- Hangs a laser scanner under the deck of a mobile robot, so that only its head looks out.
- Datum: the scanner's vertical axis and its underside, z 0.
- Scanner: 50 × 50 mm body, 33 mm high, 160 g. Two M3 threads, 6 mm deep, in the underside at (20, 20) and (−20, −20).
- Its USB socket is in the middle of the rear face, 12 mm up; plug and lead need free space.
- The deck offers four bosses with M3 threads, facing down at z 25, at x ±36, y ±15.
- Jolts at door sills: 8 N.
- The scanner must come out downward, with its support.
- 15 a year, indoors.

A U-shaped cradle reaches from the deck's bosses round the scanner's sides and under it. Front and rear stay open, which frees the USB plug.

It is powder-printed in PA12. Sheet metal would do the job as well, but the print gives flat seats and exact spacing without bending tolerances.

The cradle is 50.6 mm wide inside, 0.3 mm a side, so the scanner is held square before its screws are tight. Floor, walls and flanges are all 3 mm. Treated as a simple beam, the floor sees 8 N × 50 / 4 = 100 N mm on 76 mm³, under 2 MPa.

The flanges run out to x ±41 and lie against the bosses at z 25, with 3.4 mm holes. Two more such holes in the floor meet the scanner's threads; an M3 × 8 screw then enters 5 mm of the 6. The lower outside corners are rounded by 3 mm, and the inner top edges are chamfered to lead the scanner in.

The part in OpenSCAD (millimetres):

```openscad
// Scanner bracket. Here z counts from the ground under the robot: the scanner's underside, z 0 in the brief, lies at 210.

$fn = 96;
eps = 0.01;

SCANNER_TOP = 280;
SCANNER_W = 50;
SCANNER_H = 70;
SCANNER_SCREWS = [[20, 20], [-20, -20]];
SCANNER_Z = SCANNER_TOP - SCANNER_H;
BRACKET_SCREWS = [36, 15];
BRACKET_Z = 235;
CLEAR_M3 = 3.4;

function four(x, y) = [for (a = [1, -1], b = [1, -1]) [a * x, b * y]];

function arc(centre, r, from, to) =
    let (steps = $fn / 4)
    [for (i = [0 : steps])
        let (a = from + (to - from) * i / steps)
        centre + r * [cos(a), sin(a)]];

module holes(d, z0, z1, places) {
    for (p = places)
        translate([p.x, p.y, z0 - eps])
            cylinder(d = d, h = z1 - z0 + 2 * eps);
}

half = SCANNER_W / 2 + 0.3;
x = BRACKET_SCREWS.x;
y = BRACKET_SCREWS.y;
floor_z = SCANNER_Z - 3;

side = concat(
    arc([half, floor_z + 3], 3, -90, 0),
    arc([half + 4, BRACKET_Z - 4], 1, 180, 90),
    [
        [x + 5, BRACKET_Z - 3],
        [x + 5, BRACKET_Z],
        [half + 1, BRACKET_Z],
        [half, BRACKET_Z - 1],
        [half, SCANNER_Z]
    ]
);

module bracket() {
    difference() {
        rotate([90, 0, 0])
            linear_extrude(height = 2 * half, center = true)
                polygon(concat(
                    side,
                    [for (i = [len(side) - 1 : -1 : 0]) [-side[i].x, side[i].y]]
                ));
        holes(CLEAR_M3, BRACKET_Z - 3, BRACKET_Z, four(x, y));
        holes(CLEAR_M3, floor_z, SCANNER_Z, SCANNER_SCREWS);
    }
}

bracket();
```
